A spring contact joins one flat pin of an equipment plug, 4 x 2 mm, to a 2.5 mm copper wire that runs across the back of a mains outlet. Take the wire's centre as datum: the outlet's face is 20.75 mm forward, and live metal must stay 5 mm behind it. The contact lies in a pocket 7.4 mm long along the wire and 5.6 mm across, open at the back. A rib in the middle of each pocket end, with 5 mm between the two, can hold spring leaves 1.2 mm apart.

It carries 10 A at 230 V. Three contacts together must let a plug go at 10 to 50 N, with friction anywhere from 0.27 to 0.8. At thirty per power strip the shop makes 600,000 a year.

Six leaves share the plug's grip, so I aim at 8.8 N each: 6 x 8.8 x 0.27 = 14 N and 6 x 8.8 x 0.8 = 42 N, inside the range at both ends.

Phosphor bronze strip, 0.6 x 6.5 mm, is bent into a hairpin round the wire. It is sheared from strip of its own width and formed on a multi-slide, which at 600,000 a year saves the side scrap. The flat base is welded to the wire, and the 1.2 mm heels stay free to flex.

The shape is the seated one, with the leaves 1.2 mm apart on the ribs. Forming closes each a further 2°, so a pin bends it 0.9 mm in all. Over 15.8 mm of developed length that gives 8.8 N, and 330 MPa at the base. The tips flare by 35° to lead the pin in and end 5.8 mm behind the face. The contact is tinned once it is on its wire.

The model, in CadQuery:

```python
"""Contact."""

import math

import cadquery as cq

CONTACT_T, CONTACT_W, CONTACT_R = 0.6, 6.5, 1.2
CONTACT_BASE = 0.7
LEAF = 13
LEAN = 4.2
FLARE = 35
MOUTH = 1
BUS_D = 2.5


def polar(start, distance, angle):
    a = math.radians(angle)
    return (start[0] + distance * math.cos(a), start[1] + distance * math.sin(a))


base = (CONTACT_BASE / 2, -BUS_D / 2)
base_out = (CONTACT_BASE / 2, -BUS_D / 2 - CONTACT_T)

heel_center = polar(base, CONTACT_R, 90)
heel = polar(heel_center, CONTACT_R, LEAN)
heel_out = polar(heel_center, CONTACT_R + CONTACT_T, LEAN)

leaf = polar(heel, LEAF, 90 + LEAN)
leaf_out = polar(heel_out, LEAF, 90 + LEAN)

throat_center = polar(leaf, CONTACT_R + CONTACT_T, LEAN)
throat = polar(throat_center, CONTACT_R + CONTACT_T, 180 + LEAN - FLARE)
throat_out = polar(throat_center, CONTACT_R, 180 + LEAN - FLARE)

mouth = polar(throat, MOUTH, 90 + LEAN - FLARE)
mouth_out = polar(throat_out, MOUTH, 90 + LEAN - FLARE)

half = (
    cq.Workplane("YZ")
    .moveTo(0, -BUS_D / 2)
    .lineTo(*base)
    .tangentArcPoint(heel, relative=False)
    .lineTo(*leaf)
    .tangentArcPoint(throat, relative=False)
    .lineTo(*mouth)
    .lineTo(*mouth_out)
    .lineTo(*throat_out)
    .tangentArcPoint(leaf_out, relative=False)
    .lineTo(*heel_out)
    .tangentArcPoint(base_out, relative=False)
    .lineTo(0, -BUS_D / 2 - CONTACT_T)
    .close()
    .extrude(CONTACT_W / 2, both=True)
)

contact = half.mirror("XZ", union=True).clean()

result = contact
```
